The column of a light stand ends in a fitting that anchors the braces of its three legs. Heights are from the brace pivots, radii from the column's axis.

- Column: aluminium tube, 28.6 mm outside, with a 4.5 mm hole in one wall, 6 mm above its end. It must never work loose or turn.
- Braces: three pairs, 120 degrees apart, on M4 screws at a radius of 30 mm. The washers inside each pair are 19.15 mm apart. The braces swing from 76.5 degrees below level to nearly upright.
- With the stand open, each pair pulls outward with about 50 N.
- When folded, each leg must come to rest with its inner side 36.8 mm from the axis, 7 mm above the pivots.
- Air must escape from the column as its sections slide down.
- At most 10 mm may hang below the pivots.
- 10,000 a year, black.

Three lugs round a socket, 10,000 times a year, suit a die casting in A380, powder coated with the bore, the M4 thread and the pivot holes masked.

The socket is bored to 28.5 mm, a 0.1 mm press fit, and is 17 mm deep over a 1.5 mm floor. The tube's hole then lies level with the pivots, where a boss between two lugs is tapped M4 for a radial locking screw. A 4 mm hole in the floor lets the air out.

The lugs are 19.05 mm wide, so the braces swing with 0.05 mm on each side. Powder, at 0.06 mm or more, would fill that, so the pivot holes' masks also cover a 12 mm circle on the lug's side, which the 12.5 mm wide braces hide. The lugs are cored from below, which keeps the walls even and needs no slide. At 50 N the pivot holes are hardly loaded.

Each lug ends 37 mm from the axis. Above the pivots its end stays nearly square, with only a 1.5 mm edge radius, so that the folded leg has a flat to rest on. Below, a 6 mm radius takes the corner off.

The part in CadQuery (millimetres):

```python
"""Spider. Pressed onto the base tube's end; its screw enters a hole in the tube and secures it."""

from math import hypot, radians, tan
import cadquery as cq

BASE_D = 28.6
LEG_D = 19.05
VENT_D = 4  # lets the column's air through the spider
PIVOT_HOLE = {4: 4.1, 5: 5.1}
NYLON_T = 0.5
BAND = 4
ROUND = 1
BLEND = 0.8
MOUTH = 0.3
DRAFT, CORE_DRAFT = 1.5, 3
PIVOT_R = 30
HUB_H = 26
ROOF = 2.5
SPIDER_TOP, SPIDER_H, LUG_END, LUG_EDGE, LUG_ROUND, LUG_ROOT, BOSS_D, BOSS_R = 11, 18.5, 37, 1.5, 6, 3, 9, 20.5
SPIDER_FLOOR, LUG_POCKET, LUG_POCKET_R = 1.5, (13, 12), 27
SPIDER_BORE = BASE_D - 0.1  # a press fit
PIVOT_PLAY = 0.05  # on each side of a leg or lug, until the lock nut is set for a light drag
LEGS = {"right": 0, "rear": 120, "front": 240}
BRACE_Y = LEG_D / 2 + PIVOT_PLAY + NYLON_T
UP = (True, True, False)


def across():
    """The place on the axis, looking outward to the boss."""
    return cq.Workplane(cq.Plane(origin=(0, 0, 0), xDir=(0, 0, -1), normal=(-1, 0, 0)))


def by_radius(shape):
    return hypot(shape.Center().x, shape.Center().y)


def cored_pocket(length, width, angle):
    """A pocket under a roof at z = 0, open downward."""
    flare = 2 * HUB_H * tan(radians(angle))
    return (
        cq.Workplane("XY", origin=(0, 0, -HUB_H))
        .rect(length + flare, width + flare)
        .extrude(HUB_H, taper=angle)
        .edges("not <Z")
        .fillet(ROUND)
    )


def spider_half(height, lug_round):
    """The spider's outside on one side of its pivots."""
    star = (
        cq.Sketch()
        .circle(BASE_D / 2 + BAND)
        .parray(LUG_END / 2, 0, 360, len(LEGS))
        .rect(LUG_END, LEG_D)
        .reset()
        .clean()
        .vertices(cq.selectors.BoxSelector((-BOSS_R, -BOSS_R, -1), (BOSS_R, BOSS_R, 1)))
        .fillet(LUG_ROOT)
        .reset()
    )
    half = cq.Workplane("XY").placeSketch(star).extrude(height, taper=DRAFT)
    half = half.edges(">Z").sort(by_radius)[-3:].fillet(lug_round)
    half = half.edges(">Z").sort(by_radius)[:3].fillet(ROUND)
    boss = across().cylinder(BOSS_R, BOSS_D / 2, centered=UP)
    below = cq.Workplane("XY").rect(3 * LUG_END, 3 * LUG_END).extrude(-BOSS_D)
    # the edge where the boss leaves the hub
    root = cq.selectors.BoxSelector((1 - BOSS_R, -1, 1), (-BASE_D / 2, 1, BOSS_D / 2))
    return half.union(boss).cut(below).edges(root).fillet(BLEND)


def spider_blank():
    """The lugs are cored from below, and their ends stand square above the pivots as rests for the folded legs."""
    blank = spider_half(SPIDER_TOP, LUG_EDGE).union(
        spider_half(SPIDER_H - SPIDER_TOP, LUG_ROUND).mirror("XY")
    )
    pocket = cored_pocket(*LUG_POCKET, CORE_DRAFT).translate((LUG_POCKET_R, 0, SPIDER_TOP - ROOF))
    for turn in LEGS.values():
        blank = blank.cut(pocket.rotate((0, 0, 0), (0, 0, 1), turn))
    return blank


spider = (
    spider_blank()
    .faces(">Z")
    .workplane(origin=(0, 0, 0))
    .cskHole(SPIDER_BORE, SPIDER_BORE + 2 * MOUTH, 90, depth=SPIDER_H - SPIDER_FLOOR)
    .faces("<Z")
    .workplane(origin=(0, 0, 0))
    .hole(VENT_D)
)

pivot = cq.Workplane("XZ", origin=(PIVOT_R, 0, 0)).circle(PIVOT_HOLE[4] / 2).extrude(BRACE_Y, both=True)
for turn in LEGS.values():
    spider = spider.cut(pivot.rotate((0, 0, 0), (0, 0, 1), turn))

spider = spider.cut(across().cylinder(BOSS_R + 1, 4 / 2, centered=UP))  # tapped M4

result = spider
```
